Housing of a pneumatic rotary table: two rack pistons inside turn a central pinion. Datum: base centre on the pinion axis, x along the pistons, z up. 2,000 a year.

- Pistons: 21 mm bores at y ±16.5, z 18.5. Their seals enter from the ends and stay beyond x ±13.7 in work.
- End caps at x ±51.5: M5 screws at y ±12, z 34.5 and y ±26.5, z 5.5. Air crosses at y ±25, z 33. O-rings 22 x 1.5 and 4 x 1 seal the joints.
- Bearings: 47 x 7 from z 37.5, 24 x 5 from z 3. Between them turn 21.2 mm teeth, and a 38 mm flange above z 34.5.
- A bearing ring seats at z 40: M4 screws at radius 28.5 and 0, 45, 135, 180, 225, 315°.
- Machine: M8 from above or M10 from below at x ±42; 22 mm spigot; 4 mm dowels at x ±29.
- On top: M6 at x ±42, y ±18.5; 4 mm dowels at radius 40, 45° and 225°.
- Round 4 mm switches slide along both sides.
- Air 0.7 MPa, proof 1.2.

Bores, air passages and switch grooves all run the full length, so I extrude the section in 6063-T6 and saw it. At 2,000 a year that pays for the die. The section is 70 x 40 mm. The bores are reamed, and the ends, top and underside milled.

Each switch groove is a 4.4 mm keyhole with a 3.7 mm mouth, so a 4 mm switch can't fall out sideways. The air passages are 3 mm.

The walls round the bores are tight at x ±42. The M10 thread, which runs 15 mm up from the base, leaves 1.5 mm, and the M6 holes on top leave 1.4.

The pinion's room has to open into both bores. I make it a rounded rhombus with flanks at 35°. Its windows end 12.9 mm from the axis, short of the seals' 13.7, and their slopes let the seals ride past at assembly. A 60° lead-in at each bore end starts the seals without cutting them. The O-ring seats are sunk in the end faces, so the caps' joint faces can stay flat.

CAD program (build123d, mm):

```python
"""Body."""

import math
from build123d import *

M4 = (4, 0.7, 3.3, 4.6)
M5 = (5, 0.8, 4.2, 5.6)
M6 = (6, 1, 5, 6.8)
M10 = (10, 1.5, 8.6, 10.6)
DRILL_POINT, FLAT = 140, 180
EDGE, LEAD_IN = 0.3, 0.5  # broken edges; chamfers of seats and spigots
SIDES = (-1, 1)  # near and far, or front and rear
BODY_LENGTH, WIDTH, HEIGHT, CORNER_R = 103, 70, 40, 1
BODY_END = BODY_LENGTH / 2
BORE_D, BORE_Z = 21, 18.5
BORE_Y = 16.5  # leaves a wall between the bores and the mounting holes
BORE_LEAD, BORE_LEAD_CONE = 0.6, 60  # lead-in for the piston seals
GROOVE_Z = (11.5, 25.5)
GROOVE_D, GROOVE_DEPTH, GROOVE_MOUTH, GROOVE_LIP = 4.4, 4.6, 3.7, 0.4  # keyhole for a 4 mm round cylinder switch
MOUNT_X, MOUNT_CBORE_D, MOUNT_CBORE_DEPTH, MOUNT_THREAD_DEPTH = 42, 14, 8.5, 15  # M8 socket screw from above, M10 from below
TOP_HOLE_Y, TOP_THREAD_DEPTH, TOP_DRILL_DEPTH = 18.5, 8, 9.6
PIN_D, PIN_SLOT_LENGTH, PIN_DEPTH, PIN_LEAD = 4, 6, 4.5, 0.7  # holes and slots for 4 mm dowels
TOP_PIN_R, TOP_PIN_ANGLE = 40, 45
BASE_PIN_X, BASE_RECESS_D, BASE_RECESS_DEPTH = 29, 22, 3
PASSAGE_D = 3  # air from each port to the rear cap
BORE_GLAND_D = 25.2
BORE_GLAND_DEPTH = 1.2
PASSAGE_GLAND_D = 6.2
PASSAGE_GLAND_DEPTH = 0.75
CAP_THREAD_DEPTH, CAP_DRILL_DEPTH = 12, 14
UPPER_BEARING = (35, 47, 7, 38.8)  # 6807-ZZ
LOWER_BEARING = (15, 24, 5, 17.9)  # 6802-ZZ
UPPER_BEARING_Z, LOWER_BEARING_Z = 37.5, BASE_RECESS_DEPTH
LOWER_SEAT_D = LOWER_BEARING[1] - 0.01  # M6, a light press fit
RACE_SHOULDER_D = 43
GEAR_ROOM_D, FLANGE_ROOM_Z = 24.6, 34
WINDOW_RAMP, GEAR_ROOM_END_R = 35, 6  # the gear room's flanks run into the bores at this angle, as ramps for the seals that pass at assembly
UPPER_CAP_SCREW, LOWER_CAP_SCREW = (12, 34.5), (26.5, 5.5)
CAP_SCREWS = [(side * y, z) for y, z in (UPPER_CAP_SCREW, LOWER_CAP_SCREW) for side in SIDES]
PORT_Y = 25
PORT_Z = 33
RING_SCREW_R, RING_SCREW_ANGLES = 28.5, (0, 45, 135, 180, 225, 315)  # none above the air passages
RING_THREAD_DEPTH, RING_DRILL_DEPTH = 7.2, 8.5


def polar(radius, angle):
    return radius * math.cos(math.radians(angle)), radius * math.sin(math.radians(angle))


def point_length(d, angle=DRILL_POINT):
    return d / 2 * math.tan(math.radians(90 - angle / 2))


def turned(*outline):
    """A solid of revolution about Z from its outline as (diameter, z)."""
    with BuildPart() as solid:
        with BuildSketch(Plane.XZ):
            Polygon(*[(d / 2, z) for d, z in dict.fromkeys(outline)], align=None)
        revolve(axis=Axis.Z)
    return solid.part


def sink(*steps):
    """Sinks a stepped hole, given as (diameter, depth) from its mouth, at each active location."""
    add(turned((0, 0), *[(d, -depth) for d, depth in steps], (0, -steps[-1][1])), mode=Mode.SUBTRACT)


def chamfered_hole(d, depth, lead=EDGE):
    sink((d + 2 * lead, 0), (d, lead), (d, depth))


def tapped_hole(thread, depth, drilled, point=DRILL_POINT, countersink=90):
    d, _, core, mouth = thread
    sink((mouth, 0), (d, point_length(mouth - d, countersink)), (d, depth), (core, depth), (core, drilled), (0, drilled + point_length(core, point)))


def pin_slot(depth):
    """Sinks a dowel slot along x, with a chamfered mouth, at each active location."""
    with BuildPart() as slot:
        with BuildSketch():
            SlotOverall(PIN_SLOT_LENGTH, PIN_D)
        extrude(amount=-depth)
        with BuildSketch():
            SlotOverall(PIN_SLOT_LENGTH + 2 * PIN_LEAD, PIN_D + 2 * PIN_LEAD)
        extrude(amount=-PIN_LEAD, taper=45)
    add(slot.part, mode=Mode.SUBTRACT)


def facing(at, normal):
    """The place of a hole or part whose own z points along normal."""
    return Plane(origin=at, z_dir=normal).location


def body_section(bore_d=BORE_D):
    """The extruded section in (y, z): two bores, two air passages and four switch grooves."""
    with BuildSketch() as section:
        with Locations((0, HEIGHT / 2)):
            RectangleRounded(WIDTH, HEIGHT, CORNER_R)
        keyhole_y = WIDTH / 2 - GROOVE_DEPTH + GROOVE_D / 2
        with Locations([(side * keyhole_y, z) for side in SIDES for z in GROOVE_Z]):
            Circle(GROOVE_D / 2, mode=Mode.SUBTRACT)
        with Locations([(side * WIDTH / 2, z) for side in SIDES for z in GROOVE_Z]):
            Rectangle(2 * (WIDTH / 2 - keyhole_y), GROOVE_MOUTH, mode=Mode.SUBTRACT)
        lips = [v for v in section.vertices() if abs(abs(v.X) - WIDTH / 2) < 1e-6 and 2 * CORNER_R < v.Y < HEIGHT - 2 * CORNER_R]
        fillet(lips, GROOVE_LIP)
        with Locations([(side * BORE_Y, BORE_Z) for side in SIDES]):
            Circle(bore_d / 2, mode=Mode.SUBTRACT)
        with Locations([(side * PORT_Y, PORT_Z) for side in SIDES]):
            Circle(PASSAGE_D / 2, mode=Mode.SUBTRACT)
    return section.sketch


with BuildPart() as body:
    extrude(Plane.YZ * body_section(), amount=BODY_END, both=True)

    # Both ends: O-ring seats, lead-ins for the piston seals, threads for the caps
    for end in SIDES:
        out = (end, 0, 0)
        with Locations([facing((end * BODY_END, side * BORE_Y, BORE_Z), out) for side in SIDES]):
            sink((BORE_GLAND_D, 0), (BORE_GLAND_D, BORE_GLAND_DEPTH), (BORE_D + 2 * BORE_LEAD, BORE_GLAND_DEPTH),
                 (BORE_D - 2 * BORE_LEAD, BORE_GLAND_DEPTH + point_length(4 * BORE_LEAD, BORE_LEAD_CONE)))
        with Locations([facing((end * BODY_END, side * PORT_Y, PORT_Z), out) for side in SIDES]):
            Hole(PASSAGE_GLAND_D / 2, PASSAGE_GLAND_DEPTH)
        with Locations([facing((end * BODY_END, y, z), out) for y, z in CAP_SCREWS]):
            tapped_hole(M5, CAP_THREAD_DEPTH, CAP_DRILL_DEPTH)

    # Pinion room: upper seat, flange room, lower seat, base recess
    seat_top = LOWER_BEARING_Z + LOWER_BEARING[2]
    add(turned((0, HEIGHT), (UPPER_BEARING[1] + 2 * EDGE, HEIGHT), (UPPER_BEARING[1], HEIGHT - EDGE), (UPPER_BEARING[1], UPPER_BEARING_Z),
               (RACE_SHOULDER_D, UPPER_BEARING_Z), (RACE_SHOULDER_D, FLANGE_ROOM_Z), (GEAR_ROOM_D, FLANGE_ROOM_Z),
               (GEAR_ROOM_D, seat_top + EDGE), (LOWER_SEAT_D, seat_top), (LOWER_SEAT_D, LOWER_BEARING_Z),
               (BASE_RECESS_D, LOWER_BEARING_Z), (BASE_RECESS_D, LEAD_IN), (BASE_RECESS_D + 2 * LEAD_IN, 0), (0, 0)), mode=Mode.SUBTRACT)

    # Gear room: a rounded rhombus, which opens a ramped window into each bore
    along, across = (GEAR_ROOM_D / 2 / f(math.radians(WINDOW_RAMP)) for f in (math.sin, math.cos))
    with BuildSketch(Plane.XY.offset(FLANGE_ROOM_Z)):
        Polygon((along, 0), (0, across), (-along, 0), (0, -across), align=None)
        for axis, radius in ((Axis.X, GEAR_ROOM_END_R), (Axis.Y, GEAR_ROOM_D / 2)):
            corners = vertices().sort_by(axis)
            fillet([corners[0], corners[-1]], radius)
    extrude(amount=seat_top + EDGE - FLANGE_ROOM_Z, mode=Mode.SUBTRACT)

    # Top face
    with Locations((0, 0, HEIGHT)):
        with GridLocations(2 * MOUNT_X, 0, 2, 1):
            chamfered_hole(MOUNT_CBORE_D, MOUNT_CBORE_DEPTH)
            with Locations((0, 0, -MOUNT_CBORE_DEPTH)):
                chamfered_hole(M10[2], LEAD_IN, LEAD_IN)
        with GridLocations(2 * MOUNT_X, 2 * TOP_HOLE_Y, 2, 2):
            tapped_hole(M6, TOP_THREAD_DEPTH, TOP_DRILL_DEPTH, FLAT)
        with Locations([polar(RING_SCREW_R, angle) for angle in RING_SCREW_ANGLES]):
            tapped_hole(M4, RING_THREAD_DEPTH, RING_DRILL_DEPTH)
        with Locations(polar(-TOP_PIN_R, TOP_PIN_ANGLE)):
            chamfered_hole(PIN_D, PIN_DEPTH, PIN_LEAD)
        with PolarLocations(TOP_PIN_R, 1, TOP_PIN_ANGLE):
            pin_slot(PIN_DEPTH)

    # Underside
    with Locations(Rot(180, 0, 0)):
        with GridLocations(2 * MOUNT_X, 0, 2, 1):
            tapped_hole(M10, MOUNT_THREAD_DEPTH, HEIGHT, FLAT)
        with Locations((-BASE_PIN_X, 0)):
            chamfered_hole(PIN_D, PIN_DEPTH, PIN_LEAD)
        with Locations((BASE_PIN_X, 0)):
            pin_slot(PIN_DEPTH)

result = body.part
```
